A box cushion for a bench needs its upright wall: round the front, both sides and the rear corners. The rest of the rear is a zipped section 800 mm long, centred, sewn to the wall's two ends.

Over its outer faces the cushion is 980 mm long and 572 mm deep, with corners of 6 mm radius. Seam height is 115 mm, which includes a 4 mm piping cord at the top and another at the bottom. The top and bottom covers join the wall along these cords. All seams have 12 mm of cloth beyond the stitches.

The front and sides are what visitors see first. The wadded foam inside presses outward and keeps the cloth taut. The upholsterer cuts without dies and sews 40 a year.

One strip of velvet fabric, 1 mm thick, covers the whole visible run, so there is no upright seam at the front or at any corner. Its two ends join the zipped section at the rear, out of sight.

Between the two cords the finished height is 115 − 2 × 4 = 107 mm. The long edges and both ends turn inward with their 12 mm allowance. The ends of these turned edges are mitred, so that they do not pile up where two meet.

Measured along the middle of the cloth, with its folds, the strip is about 2315 × 132 mm when flat. That is a plain rectangle for the laser apart from its notched corners. At the rear it runs 84 mm in from each corner's curve to meet the 800 mm section.

The part in CadQuery (millimetres):

```python
"""Cover band. Round the front and both sides to the zip bands, where its end seams are pressed open."""

import math
import cadquery as cq

CUSHION_L = 980
CUSHION_D = 572
CUSHION_R = 6
SEAM_H = 115
PIPING_D = 4
CLOTH, FOLD_R = 1, 1
ALLOWANCE, MITRE = 12, 40  # beyond the stitches on every edge of the cover; it is notched at the corners, where the seams are taken in past the notches
ZIP_L = 800
FOLD = FOLD_R + CLOTH  # outer radius of a fold
HEM = 2 * FOLD  # a band and its turned allowance: top and bottom lie so far in
HEM_LEG = ALLOWANCE - math.pi / 2 * (FOLD_R + CLOTH / 2)  # the stitches lie in the middle of the fold
BAND_H = SEAM_H - 2 * PIPING_D
BAND_FRONT, BAND_SIDE = CUSHION_L - 2 * CUSHION_R, CUSHION_D - 2 * CUSHION_R
BAND_REAR = (BAND_FRONT - ZIP_L) / 2 - FOLD  # flat lengths, between corners and folds


def cushion(inset):
    return (
        cq.Workplane("XY")
        .box(CUSHION_L - 2 * inset, CUSHION_D - 2 * inset, BAND_H - HEM)
        .edges("|Z")
        .fillet(max(CUSHION_R - inset, CLOTH))
    )


def hem(length):
    """The allowance of an edge along X, turned back over cloth that lies toward -Y, face down."""
    half = (length - CLOTH) / 2
    tip = half - HEM_LEG / math.tan(math.radians(MITRE))
    fold = (
        cq.Workplane("YZ")
        .moveTo(0, 0)
        .threePointArc((FOLD, FOLD), (0, HEM))
        .lineTo(0, HEM - CLOTH)
        .threePointArc((FOLD_R, FOLD), (0, CLOTH))
        .close()
        .extrude(half, both=True)
    )
    leg = (
        cq.Workplane("XY", origin=(0, 0, HEM - CLOTH))
        .polyline([(-half, 0), (-tip, -HEM_LEG), (tip, -HEM_LEG), (half, 0)])
        .close()
        .extrude(CLOTH)
    )
    return fold.union(leg)


def hemmed(length, height, ends=()):
    """A flat stretch of band, face down, hemmed along both edges and across the ends given (1 toward +X, -1 toward -X)."""
    width = height - HEM
    edge = hem(length).translate((0, width / 2, 0))
    band = (
        cq.Workplane("XY")
        .box(length, width, CLOTH, centered=(True, True, False))
        .union(edge)
        .union(edge.rotate((0, 0, 0), (0, 0, 1), 180))
    )
    for k in ends:
        band = band.union(
            hem(width).rotate((0, 0, 0), (0, 0, 1), -90 * k).translate((k * length / 2, 0, 0))
        )
    return band.val()


front = cq.Plane((0, -CUSHION_D / 2, 0), (1, 0, 0), (0, 1, 0))
side = cq.Plane((CUSHION_L / 2, 0, 0), (0, 1, 0), (-1, 0, 0))
rear = cq.Plane(((BAND_FRONT - BAND_REAR) / 2, CUSHION_D / 2, 0), (-1, 0, 0), (0, -1, 0))

p = (
    cushion(0)
    .cut(cushion(CLOTH))
    .cut(cq.Workplane("XY").box(ZIP_L + HEM, CUSHION_D, BAND_H, centered=(True, False, True)))
    .union(hemmed(BAND_FRONT, BAND_H).moved(front.location))
)
for band in (
    hemmed(BAND_SIDE, BAND_H).moved(side.location),
    hemmed(BAND_REAR, BAND_H, [1]).moved(rear.location),
):
    p = p.union(band).union(band.mirror("YZ"))

result = p
```
